We need 2,000 bodies a year for a servo reducer that bolts to a machine plate by a 65 h7 pilot and six M6 screws on an 84 mm circle. With z = 0 on that face and positive to the rear, the body holds a 72 mm bearing ring at z = 7 to 19, a 47 mm tapered cup at −16.5 to −5, an M50 x 1.5 nut entering at −26.5, and at z = 46 a cover with an 82 mm spigot 2 mm deep, six M4 screws on 90 mm (15° from the M6 holes) and a 4 mm dowel at 90°; greased 79 mm discs turn and orbit by 1 mm from z = 19.6 to 44. The nut preloads the steel parts inside with about 1 kN, which must last when all is 40 K warmer; the body takes 58.8 N m, 490 N sideways at z = −73 and a load that circles round both bearing rings, and may be 115 mm across.

The preload must survive warming, and that settles the material. Over the 65 mm from nut to cover, aluminium would grow 0.03 mm more than the steel inside at 40 K and let the preload go. So the body is C45, which also gives the nut a strong thread.

It is forged as a cup, which saves cutting out the 82 mm cavity, and turned with all its seats in one chucking so that both bearings line up. A load that circles makes a loose outer ring creep, so both seats are 0.02 mm under their rings; the body is warmed for fitting.

The cavity leaves 0.5 mm round the orbiting disc. The barrel is 100 mm across: its 9 mm wall has room for the M4 threads and the dowel. The M6 holes are threaded 12 mm deep and end about 4 mm short of the cavity, so no grease can leave through them. A relief groove behind the M50 thread lets the tool run out.

The part in FreeCAD (millimetres):

```python
"""Housing."""

import math
import FreeCAD as App
import Part
from FreeCAD import Vector

TIGHT = 0.02
SLIP = 0.02
EDGE, LEAD_IN, ROOT_R = 0.3, 0.5, 0.5
PITCH = {3: 0.5, 4: 0.7, 5: 0.8, 6: 1.0}
TAP_DRILL = {3: 2.5, 4: 3.3, 5: 4.2, 6: 5.0}
DRILL_POINT = 140
HUB_BEARING = (50, 72, 12)  # 6910
TAPER_BEARING = (25, 47, 15)
BODY_D = 100
HOUSING_L = 46
BOSS_D, BOSS_L = 65, 26.5  # pilot 65 h7
MOUNT_PCD, MOUNT_HOLES, MOUNT_M, MOUNT_DEPTH = 84, 6, 6, 12
CAVITY_D, CAVITY_AT = 82, 19
HUB_SEAT_D, CUP_SEAT_D = HUB_BEARING[1] - TIGHT, TAPER_BEARING[1] - TIGHT
HUB_BEARING_AT = CAVITY_AT - HUB_BEARING[2]
NUT_THREAD = 50
NUT_THREAD_L = 7
RELIEF_W = 2.5
COVER_PCD = 90
COVER_SCREWS = 6
COVER_M = 4
COVER_ANGLE = 15
COVER_DEPTH = 10
DOWEL_D = 4
DOWEL_DEPTH = 6
DOWEL_ANGLE = 90
# Corners are (diameter, z, size): a positive size is a chamfer, a negative one a fillet
HOUSING_OUTSIDE = [(BOSS_D - SLIP, -BOSS_L, 1.5), (BOSS_D - SLIP, 0, -ROOT_R), (BODY_D, 0, 0.8), (BODY_D, HOUSING_L, EDGE)]
HOUSING_BORE = [(CAVITY_D, HOUSING_L, LEAD_IN), (CAVITY_D, CAVITY_AT, -ROOT_R), (HUB_SEAT_D, CAVITY_AT, LEAD_IN),
                (HUB_SEAT_D, HUB_BEARING_AT - 0.5, -ROOT_R), (64, HUB_BEARING_AT - 0.5), (64, 4, -2), (CUP_SEAT_D, 4, LEAD_IN)]
NUT_RELIEF_D, NUT_RELIEF_AT = NUT_THREAD + 0.5, NUT_THREAD_L - BOSS_L
HOUSING_MOUTH = [(CUP_SEAT_D, NUT_RELIEF_AT + RELIEF_W, LEAD_IN), (NUT_RELIEF_D, NUT_RELIEF_AT + RELIEF_W),
                 (NUT_RELIEF_D, NUT_RELIEF_AT), (NUT_THREAD, NUT_RELIEF_AT), (NUT_THREAD, -BOSS_L, EDGE)]


def polar(radius, angle):
    return radius * math.cos(math.radians(angle)), radius * math.sin(math.radians(angle))


def half_section(corners):
    """The half section of a round piece, to be revolved about z."""
    points = [Vector(d / 2, 0, z) for d, z, *_ in corners]
    outlines = []  # the points where the outline enters, rounds and leaves each corner
    for i, (d, z, *size) in enumerate(corners):
        p = points[i]
        if not size:
            outlines.append([p])
            continue
        # sized corners are all square, so a fillet starts its radius away from the corner
        s = abs(size[0])
        back = (points[i - 1] - p).normalize() * s
        ahead = (points[(i + 1) % len(points)] - p).normalize() * s
        if size[0] > 0:
            outlines.append([p + back, p + ahead])
        else:
            middle = p + (back + ahead) * (1 - math.sqrt(0.5))
            outlines.append([p + back, middle, p + ahead])
    edges = []
    for i, outline in enumerate(outlines):
        edges.append(Part.LineSegment(outlines[i - 1][-1], outline[0]).toShape())
        if len(outline) == 2:
            edges.append(Part.LineSegment(*outline).toShape())
        elif len(outline) == 3:
            edges.append(Part.Arc(*outline).toShape())
    return Part.Face(Part.Wire(edges))


def drill_depth(m, depth):
    return depth + 2 * PITCH[m]


def blind_hole(d, depth, mouth_d=None, mouth_depth=0):
    """A drilled hole with its point, from z = 0 down; its mouth may be wider."""
    point = d / 2 / math.tan(math.radians(DRILL_POINT / 2))
    mouth = [(mouth_d, -mouth_depth), (mouth_d, 0)] if mouth_d else []
    section = half_section([(0, 0), (0, -depth - point), (d, -depth), (d, -mouth_depth), *mouth])
    return section.revolve(Vector(0, 0, 0), Vector(0, 0, 1), 360)


def tapped_hole(m, depth):
    return blind_hole(TAP_DRILL[m], drill_depth(m, depth), m, depth)


def facing_front(z):
    """A face at z that looks toward the output, with x and y mirrored about x."""
    return App.Placement(Vector(0, 0, z), App.Rotation(Vector(1, 0, 0), 180))


section = half_section(HOUSING_OUTSIDE + HOUSING_BORE + HOUSING_MOUTH)
housing = section.revolve(Vector(0, 0, 0), Vector(0, 0, 1), 360)

mount_hole = tapped_hole(MOUNT_M, MOUNT_DEPTH)
sink_r = MOUNT_M / 2 + EDGE
countersink = Part.makeCone(sink_r, 0, sink_r, Vector(0, 0, 0), Vector(0, 0, -1))
for i in range(MOUNT_HOLES):
    x, y = polar(MOUNT_PCD / 2, i * 360 / MOUNT_HOLES)
    place = (facing_front(0) * App.Placement(Vector(x, y, 0), App.Rotation())).toMatrix()
    housing = housing.cut(mount_hole.transformed(place))
    housing = housing.cut(countersink.transformed(place))

cover_hole = tapped_hole(COVER_M, COVER_DEPTH)
for i in range(COVER_SCREWS):
    x, y = polar(COVER_PCD / 2, COVER_ANGLE + i * 360 / COVER_SCREWS)
    housing = housing.cut(cover_hole.translated(Vector(x, y, HOUSING_L)))

x, y = polar(COVER_PCD / 2, DOWEL_ANGLE)
dowel_hole = blind_hole(DOWEL_D - 0.2, DOWEL_DEPTH + 1, DOWEL_D, DOWEL_DEPTH)
housing = housing.cut(dowel_hole.translated(Vector(x, y, HOUSING_L)))

result = housing
Part.show(result)
```
